This member lies across the handle end of a hand-pushed lift trolley's chassis, used indoors, and joins two swivel castors below to two side rails whose undersides are 40 mm above the castor plates. Measured from the middle of its length, each castor is centred 325 mm out and held from below by four M8 bolts, 90 mm apart fore and aft and 88 mm across; the rails stand on it from 285 to 325 mm, 6 mm sills meet its front face at 313 to 319 mm, an upright 5 mm plate stands on top 63 to 68 mm behind its centre line, and a 7 mm cable in a grommet has to pass through fore and aft, 140 mm toward the far side. One castor may carry 4.3 kN, on a wheel that trails its swivel axis by 42 mm, the deck above is 800 mm wide, and 400 are needed a year.

The castors sit almost under the rails. Rail middle to castor centre is 20 mm, and a wheel swung outward adds its trail of 42 mm, so 4.3 kN bends the beam by at most 267 N·m. That is under 20 MPa, in a steel that yields at 355 MPa. The neighbours set the size, not strength.

I use a 140 x 40 x 5 hollow section in S355, sawn square to 770 mm. The 40 mm height fills the gap between castor plate and rail. The 140 mm width takes the bolt pattern and reaches under the upright plate. The length leaves 16 mm beyond the outermost bolt centres and stays inside the deck.

The eight castor holes go through the lower wall only. They are 10.5 mm, to centre the collars of M8 weld nuts inside the tube, so the bolts go in from below and nobody has to hold a nut. The ends stay open, because the nuts are placed and tacked through them.

A 12 mm hole through both side walls at mid-height takes a grommet on each face for the cable. The beam is drilled in a jig and powder coated with the chassis.

The model, in CadQuery:

```python
"""Rear beam."""

import cadquery as cq

SIDES = (-1, 1)
CORNER = 1.5  # outside radius of a hollow section, in walls
BEAM_W = 140
BEAM_H = 40
BEAM_WALL = 5
CHASSIS_W = 770
NUT_HOLE = 10.5
GROMMET_D = 12
BEAM_HOLE_Y = 140
WHEEL_Y = 325
BOLTS_X = 90
BOLTS_Y = 88


def grid(centre, pitch_u, pitch_v):
    """Two or four places about a centre."""
    return sorted({(centre[0] + i * pitch_u / 2, centre[1] + j * pitch_v / 2) for i in SIDES for j in SIDES})


CASTOR_HOLES = [hole for side in SIDES for hole in grid((0, side * WHEEL_Y), BOLTS_X, BOLTS_Y)]


def hollow_bar(w, h, wall, length):
    bore = (
        cq.Workplane("XY")
        .box(w - 2 * wall, length, h - 2 * wall)
        .edges("|Y")
        .fillet((CORNER - 1) * wall)
    )
    return cq.Workplane("XY").box(w, length, h).edges("|Y").fillet(CORNER * wall).cut(bore)


def castor_beam():
    holes = (
        cq.Workplane("XY", origin=(0, 0, -BEAM_H / 2))
        .pushPoints(CASTOR_HOLES)
        .circle(NUT_HOLE / 2)
        .extrude(BEAM_H / 2)
    )
    return hollow_bar(BEAM_W, BEAM_H, BEAM_WALL, CHASSIS_W).cut(holes)


grommet_hole = (
    cq.Workplane("YZ")
    .center(BEAM_HOLE_Y, 0)
    .circle(GROMMET_D / 2)
    .extrude(BEAM_W, both=True)
)

result = castor_beam().cut(grommet_hole)
```
